Design the leg that carries one corner of a floor-standing vacuum pump of 130 kg; 800 are needed a year. Measured from the floor, a rubber foot 32 mm high receives it in a round hole 22 mm deep, 27.8 mm wide at the mouth and 27.2 mm at the bottom, and the underside of the pump's steel base must sit at 180 mm, where a blind M12 hole with 18 mm of full thread takes the upper end. On an uneven floor two legs may carry everything, 130 × 9.81/2 = 640 N each, and people push the pump sideways to line it up under a chamber; the plant is at 5 to 40 C, oil and water drip during service, and the leg stays in view and is wiped clean.

The foot ends at 32 mm and the base starts at 180 mm, so the leg's body is 148 mm long. I turn it from 304 bar, which needs no paint or plating where oil and water drip, and polish it.

The weight asks for little: on the 28 mm peg, 640/616 is about 1 N/mm². The 38 mm body is there for sideways pushes. Its wide shoulder braces against the base, where a bare 12 mm stud would take the bending alone.

The stud is 15 mm long in 18 mm of thread, so the shoulder seats before the stud touches bottom. Next to the shoulder, a relief 3 mm long and 9.4 mm in diameter gives the threading tool room to run out.

The peg is 22 mm long and 0.2 to 0.8 mm larger than the foot's hole, so the rubber grips it. A 1.5 mm chamfer leads it in.

The model, in FreeCAD:

```python
"""Leg, upright; z = 0 is the underside of its body, on the foot's top, 32 mm above the floor."""

import FreeCAD as App
import Part
from FreeCAD import Vector

PEG_D = 28
PEG_L = 22
LEG_D = 38
LEG_L = 148
STUD_M = 12
STUD_L = 15
STUD_RELIEF = (9.4, LEG_L, LEG_L + 3)  # root diameter, from, to


def turned(*corners):
    """Revolves a half section; a corner is (diameter, z)."""
    points = [Vector(d / 2, 0, z) for d, z in corners]
    half = Part.Face(Part.makePolygon(points + points[:1]))
    return half.revolve(Vector(0, 0, 0), Vector(0, 0, 1), 360)


root, low, high = STUD_RELIEF
top = LEG_L + STUD_L

leg = turned(
    (0, -PEG_L),
    (PEG_D - 2 * 1.5, -PEG_L), (PEG_D, -PEG_L + 1.5),
    (PEG_D, 0),
    (LEG_D - 2 * 0.5, 0), (LEG_D, 0.5),
    (LEG_D, LEG_L - 0.5), (LEG_D - 2 * 0.5, LEG_L),
    (root, low), (root, high),
    (STUD_M, high),
    (STUD_M, top - 1.2), (STUD_M - 2 * 1.2, top),
    (0, top),
)

result = leg
Part.show(result)
```
